A small camera quadcopter has a long opening in its canopy. This part closes it and forms the hood over the tail. Measure x from the middle plane, y rearward from the craft's centre, z up from the floor.

- Canopy bridges: tops at z 22.6, 1.0 thick, centred at y -8.5, 6.7 and 22.6, each with a 1.6 mm hole at x 0. Nothing may stand out below them.
- Canopy opening: half width 3.7 at y -11.6, growing to 7.65 at y 27.5. In front it ends at the lens barrel's trim, whose edge is an arc from there to y -12.8 at x 0.
- Behind y 29.2 the lower shell's rim is at z 17, half width 7.2, out to y 34.9.
- Switch knob: z 17.3 to 18.1, sweeps x ±1.4, sticks out to y 36.3.
- A 0.5 mm aerial wire leaves over the rim at x 4.3.
- A lamp at (0, 26.2) must show upward through a clear pane, 5.4 x 3.0 mm, long side along y. A flange at the pane's foot, 4.6 mm along x, 3.6 along y and 1.0 thick, bears from below.
- Warm air has to get out at the tail.
- It is never removed from the canopy, which is screwed to the lower shell and can come off. Yearly need: 100,000.

Since the spine never comes off the canopy, it is cemented to it, but not to the shell's rim, and three pegs place it. They hang from the roof, are 1.4 mm thick and reach 1.0 mm below the tops of the bridges, so they end level with the undersides of the bridges.

ABS suits the cement and the moulded shape. The skin is about 1 mm thick under a crown that rises to 26.3 mm. Ahead of y 27 the part ends flat on the bridges; behind, the hood runs down to the shell's rim.

In the hood's rear wall a notch 4.2 mm wide leaves the switch knob 0.7 mm on each side at the ends of its travel. A second notch, 0.55 mm high, holds the aerial against the rim. Two slots of 9 x 0.9 mm let out the air; they need a slide in the mould.

The lamp's opening is 5.6 x 3.2 mm, which leaves 0.1 mm round the pane for cement. A thicker border gives the pane a flat seat at z 23.9.

CAD program (build123d, mm):

```python
"""Spine."""

import functools
import math
from build123d import *

SKIN = 1.0
DRAFT, SHUT_OFF = 1.0, 3.0  # of walls; of the edges of openings at which the mould's halves shut on each other
SEAM = 17.0  # lower shell below, covers and canopy above
ARC = "arc"  # marks a point of a plan that an arc passes through
BOSS_TOP = 16.2
CORNER = 1.2  # of the tail, its hood and the canopy, seen from above
SPINE = [(0, -12.8, ARC), (3.7, -11.6), (7.65, 27.5), (7.25, 33.7), (0, 34.9, ARC)]
SPINE_CROWN = (9, ((-14, 25.0, 23.0), (-8, 25.9, 24.1), (0, 26.3, 24.7), (12, 26.1, 24.7), (24, 25.5, 24.2), (36, 24.6, 23.2)))
SPINE_SEAT, SPINE_ROUND, HOOD_Y = 22.6, 0.9, 27.0
BRIDGES = [(-10.2, -6.8), (5.0, 8.4), (20.6, 24.6)]  # under the spine
PEG_D = 1.4
OUTLET_X = 4.5
OUTLETS = [(19.8, 20.7), (21.9, 22.8)]
TAIL_LAMP = (0, 26.2)
TAIL_WINDOW = (5.6, 3.2)
TAIL_WINDOW_SEAT = 23.9
BOARD_Z = BOSS_TOP
BOARD_T = 0.8
BOARD_TOP = BOARD_Z + BOARD_T
AERIAL_X, AERIAL_D = 4.3, 0.5


def plan(half, z, inset=0.0):
    """A level face that is symmetric about x = 0, from its half at +x; inset moves every side inward."""
    ring = [*half, *((-p[0], *p[1:]) for p in reversed(half) if p[0])]
    spots = [Vector(p[0], p[1], z) for p in ring]
    inward = [Vector(0, 0, 1).cross(b - a).normalized() for a, b in zip(spots, spots[1:] + spots[:1])]
    spots = [p + (inward[i - 1] + inward[i]) * (inset / (1 + inward[i - 1].dot(inward[i]))) for i, p in enumerate(spots)]
    edges = []
    for i, point in enumerate(ring):
        after = (i + 1) % len(ring)
        if ARC in point:
            edges.append(Edge.make_three_point_arc(spots[i - 1], spots[i], spots[after]))
        elif ARC not in ring[after]:
            edges.append(Edge.make_line(spots[i], spots[after]))
    return Face(Wire(edges))


def drafted(half, z0, z1, inset=0.0, lean=math.tan(math.radians(DRAFT))):
    """The plan from z0 to z1; its sides lean inward on the way."""
    if lean < 0:
        z0, z1, inset, lean = z1, z0, inset + lean * abs(z1 - z0), -lean
    with BuildPart() as body:
        outline = plan(half, z0, inset)
        extrude(outline if z1 > z0 else -outline, abs(z1 - z0), taper=math.degrees(math.atan(lean)))
    return body.part


def block(x, y, z, draft=0.0):
    """A box between pairs of coordinates; with draft it narrows from the first z to the second."""
    with BuildPart() as body:
        with BuildSketch(Plane.XY.offset(z[0])):
            with Locations((sum(x) / 2, sum(y) / 2)):
                Rectangle(abs(x[1] - x[0]), abs(y[1] - y[0]))
        extrude(amount=z[1] - z[0], taper=draft)
    return body.part


def peg(at, d, z0, z1, draft=0.0):
    """A round pin or hole, d across at z0; with draft it narrows toward z1."""
    base = Plane((*at, z0), z_dir=(0, 0, z1 - z0))
    high = abs(z1 - z0)
    return Solid.make_cone(d / 2, d / 2 - high * math.tan(math.radians(draft)), high, base) if draft else Solid.make_cylinder(d / 2, high, base)


def both(half):
    return (-half, half)


@functools.cache
def crown(shape, drop=0.0):
    """All that lies under a doubly curved roof."""
    reach, rows = shape
    with BuildPart() as body:
        for y, middle, side in rows:
            with BuildSketch(Plane.XZ.offset(-y)):
                with BuildLine():
                    ThreePointArc((reach, side - drop), (0, middle - drop), (-reach, side - drop))
                    Polyline((-reach, side - drop), (-reach, 12), (reach, 12), (reach, side - drop))
                make_face()
        loft()
    return body.part


def roof_edges(part):
    """The edges round a body's highest face."""
    return max(part.faces(), key=lambda face: face.center().Z).edges()


def upright_edges(part):
    return part.edges().filter_by(lambda edge: abs((edge % 0.5).Z) > 0.9)


def tail_window_plug(z0, z1, grow=0.0):
    with BuildPart() as plug:
        with BuildSketch(Plane((*TAIL_LAMP, z0))):
            SlotOverall(TAIL_WINDOW[0] + 2 * grow, TAIL_WINDOW[1] + 2 * grow, rotation=90)
        extrude(amount=z1 - z0)
    return plug.part


SPINE_PEGS = [(0, sum(y) / 2) for y in BRIDGES]


@functools.cache
def spine_body(wall=0.0):
    with BuildPart() as body:
        add(drafted(SPINE, SEAM - (0.5 if wall else 0), 28, wall * 1.08 + 0.03, 0.011))
        add(crown(SPINE_CROWN, wall * 1.03), mode=Mode.INTERSECT)
        if not wall:
            fillet(upright_edges(body.part).sort_by(Axis.Y)[-2:], CORNER)
            fillet(roof_edges(body.part), SPINE_ROUND)
    return body.part


def hood_notches():
    """For the switch's lever, and a snug one that holds the aerial."""
    return [block(both(2.1), (32.5, 36), (SEAM - 1, BOARD_TOP + 1.6)), block((AERIAL_X - 0.5, AERIAL_X + 0.5), (32, 36), (SEAM - 1, SEAM + AERIAL_D + 0.05))]


def outlets(reach=36):
    return [block(both(OUTLET_X), (32.5, reach), z) for z in OUTLETS]


def spine_underside():
    """Ahead of the hood the spine ends on the canopy's bridges."""
    with BuildPart() as cut:
        with BuildSketch(Plane.YZ):
            Polygon((-30, 10), (HOOD_Y + (SPINE_SEAT - 10) * math.tan(math.radians(SHUT_OFF)), 10), (HOOD_Y, SPINE_SEAT), (-30, SPINE_SEAT), align=None)
        extrude(amount=20, both=True)
    return cut.part


with BuildPart() as spine:
    add(spine_body())
    add(spine_body(SKIN), mode=Mode.SUBTRACT)
    add(spine_underside(), mode=Mode.SUBTRACT)
    with BuildPart():  # pegs, and the seat of the tail window
        for at in SPINE_PEGS:
            add(peg(at, PEG_D + 0.1, 27, SPINE_SEAT, 0.6))
            add(peg(at, PEG_D, SPINE_SEAT, SPINE_SEAT - SKIN))
        add(tail_window_plug(TAIL_WINDOW_SEAT, 27, 0.8))
        add(crown(SPINE_CROWN, SKIN / 2), mode=Mode.INTERSECT)
    add(tail_window_plug(TAIL_WINDOW_SEAT, 28), mode=Mode.SUBTRACT)
    add([*hood_notches(), *outlets()], mode=Mode.SUBTRACT)

result = spine.part
```
